In a four-wheel-drive rice transplanter, this part takes the drive from the gearbox back to the rear axle. All positions are measured rearward from the point where its axis crosses the gearbox's cross shaft. A bevel gear sits at 20 to 50 mm and a bevel pinion at 963 to 995 mm, both with 22 mm hexagon bores and a set screw. Four sealed bearings with the same bore, 15 mm wide, start at 50, 115, 883 and 948 mm. The cross shaft needs the first 13 mm free, and the differential turns beyond 1,007 mm. Peak torque is 194 N m in either direction, at about 430 rpm. The works can't cut splines. It needs 200 a year.

Every gear and bearing on this line has a 22 mm hexagon bore, so the shaft can be plain hexagon bar. The flats carry the torque, and no keyway, spline or turned seat is needed. The set screws hold the gears endwise.

Torque decides the steel. A 22 mm hexagon has a torsion modulus of about 0.188 x 22³ = 2,000 mm³, so 194 N m gives 97 MPa in shear. Drawn 42CrMo4 carries this with a wide margin under the shocks of a wheel that slips and grips.

The bar is sawn to 980 mm. It starts flush with the front gear's nose at 20 mm and ends at 1,000 mm, about 5 mm past the pinion. Both hubs are therefore filled along their whole length. About 7 mm stays free to the cross shaft and to the differential.

CAD program (CadQuery, mm):

```python
"""Propeller shaft. z runs rearward from its front end, which lies 20 mm behind the axis of the gearbox's cross shaft."""

import math
import cadquery as cq


def cos(a):
    return math.cos(math.radians(a))


WHEELBASE = 1280
REAR_R = 475
AXLE_Z = 530
MODULE, PINION_TEETH, GEAR_TEETH, FINAL_TEETH = 3, 17, 52, 76
CENTRES, FINAL_CENTRES = MODULE * (PINION_TEETH + GEAR_TEETH) / 2, MODULE * (PINION_TEETH + FINAL_TEETH) / 2
FINAL_DIP = math.degrees(math.asin((AXLE_Z - REAR_R) / FINAL_CENTRES))
CROSS_Y = WHEELBASE - FINAL_CENTRES * cos(FINAL_DIP)
MITRE_NOSE = 20
BEVEL_NOSE = 48

w = 22
length = round(CROSS_Y - BEVEL_NOSE - CENTRES - MITRE_NOSE)

result = cq.Workplane("XY").polygon(6, w / cos(30)).extrude(length)
```
